Design the nozzle tip that makes the main jet of a hose-fed water toy. At 2.5 bar it should carry 8 m and use less than 8 l/min.

Distances run along the jet from the head's turning axis. The acetal water body has a conical seat, 6.6 mm across at 10 mm and 12.6 across at 16, where its rim is 15.2 mm wide. Water arrives through a 5.4 mm passage. A swinging vane starts 25 mm out, and the jet must reach it as a tight round stream. The joint is permanent and must hold 8 bar. Garden water, some grit behind a 40 mesh screen; 100,000 a year.

A 2.5 mm hole passes 4.9 mm² × 21 m/s = 6.2 l/min at 2.5 bar, inside the limit, and is far wider than anything a 40 mesh screen lets through. The bore narrows smoothly from 5.4 mm and ends in 2.5 mm of straight hole, to keep the stream together up to the vane.

The tip is moulded in acetal like its seat, so the two can be spin-welded without glue or a seal ring. Its cone is 0.15 mm oversize a side; that layer melts. It stops short of both ends of the seat, which leaves room for the flash clear of the bore and the rim. At 8 bar the water inside the cone's 7.7 mm small end pushes with about 37 N on 120 mm² of weld.

A 15.2 mm flange covers the rim, and a 9 mm hexagon takes the welder's driver. The tip ends at 22 mm, 3 short of the vane.

The part in build123d (millimetres):

```python
"""Jet. Spin-welded by its hexagon; its cone is oversize, and stops short of both ends of the seat, where the flash goes."""

from math import cos, radians, sin
from build123d import *

DRAFT, CORE_DRAFT = 1, 0.6
MELT = 0.15
FLASH_TRAP = 0.8
JET_D, JET_SEAT, JET_SEAT_R, JET_TIP, JET_FEED, JET_HEX = 2.5, (10, 16), (3.3, 6.3), 22, 5.4, 9


def outline(*corners):
    """A sketch through corners (x, y); a third number rounds that corner."""
    points = [corner[:2] for corner in corners]
    clockwise = sum((x1 - x0) * (y1 + y0) for (x0, y0), (x1, y1) in zip(points, points[1:] + points[:1])) > 0
    face = Face(Wire.make_polygon(points[::-1] if clockwise else points))
    for x, y, *radius in corners:
        if radius and radius[0]:
            face = face.fillet_2d(radius[0], [face.vertices().sort_by_distance((x, y, 0))[0]])
    return face


def regular(sides, across_flats, radius=0):
    return outline(*[(*polar(across_flats / 2 / cos(radians(180 / sides)), (k + 0.5) * 360 / sides), radius) for k in range(sides)])


def polar(r, angle):
    return r * cos(radians(angle)), r * sin(radians(angle))


CORES = []  # every hollow in the order of cutting, with the way that its steel draws out


def faces_of(sketch):
    return [face for item in (sketch if isinstance(sketch, (list, tuple)) else [sketch]) for face in item.faces()]


def drafted(face, z0, z1, draft=DRAFT, edge=0):
    """A prism that has the sketch's size at z0 and narrows toward z1, where edge rounds it."""
    way = Vector(0, 0, 1 if z1 > z0 else -1)
    solid = Solid.extrude(Pos(0, 0, z0) * face, (0, 0, z1 - z0))
    if draft:
        solid = solid.draft([f for f in solid.faces() if abs(f.normal_at().Z) < 0.5], Plane((0, 0, z0), z_dir=way), draft)
    return solid.fillet(edge, solid.faces().sort_by(Axis((0, 0, 0), way))[-1].edges()) if edge > 0.2 else solid


def revolved(profile, on=Plane.XY, arc=360):
    """A profile of (r, z) turned about the plane's normal."""
    return on * Solid.revolve(Plane.XZ * outline(*profile), arc, Axis.Z)


def to_axis(profile):
    return [(0, profile[0][1]), *profile, (0, profile[-1][1])]


def pad(sketch, z0, z1, draft=DRAFT, edge=0, within=None):
    solids = [drafted(face, z0, z1, draft, edge) for face in faces_of(sketch)]
    add([part for solid in solids for part in (solid & within).solids()] if within else solids)


def turned(profile, on=Plane.XY, arc=360):
    add(revolved(profile, on, arc))


def core_out(tools, way):
    solids = [solid for tool in (tools if isinstance(tools, list) else [tools]) for solid in tool.solids()]
    CORES.extend((solid, Vector(way)) for solid in solids)
    add(solids, mode=Mode.SUBTRACT)


def bore(profile, on=Plane.XY):
    """A round hollow; its profile of (r, z) runs from the mouth inward."""
    core_out(revolved(to_axis(profile), on), on.z_dir * (1 if profile[0][1] > profile[-1][1] else -1))


(r0, r1), (floor, mouth) = JET_SEAT_R, JET_SEAT
start, end = ((r0 + (r1 - r0) * (z - floor) / (mouth - floor) + MELT, z) for z in (floor + FLASH_TRAP, mouth - 2 * FLASH_TRAP))
with BuildPart() as jet:
    turned(to_axis([start, end, (end[0], mouth), (7.6, mouth), (7.6, mouth + 1.5), (3.4, mouth + 1.5), (3.2, JET_TIP, 0.5)]))
    pad(regular(6, JET_HEX, 0.5), mouth, JET_TIP - 1.5, CORE_DRAFT)
    bore([(JET_FEED / 2, start[1]), (JET_FEED / 2 - 0.1, JET_TIP - 8), (JET_D / 2, JET_TIP - 2.5), (JET_D / 2, JET_TIP)])

result = jet.part
```
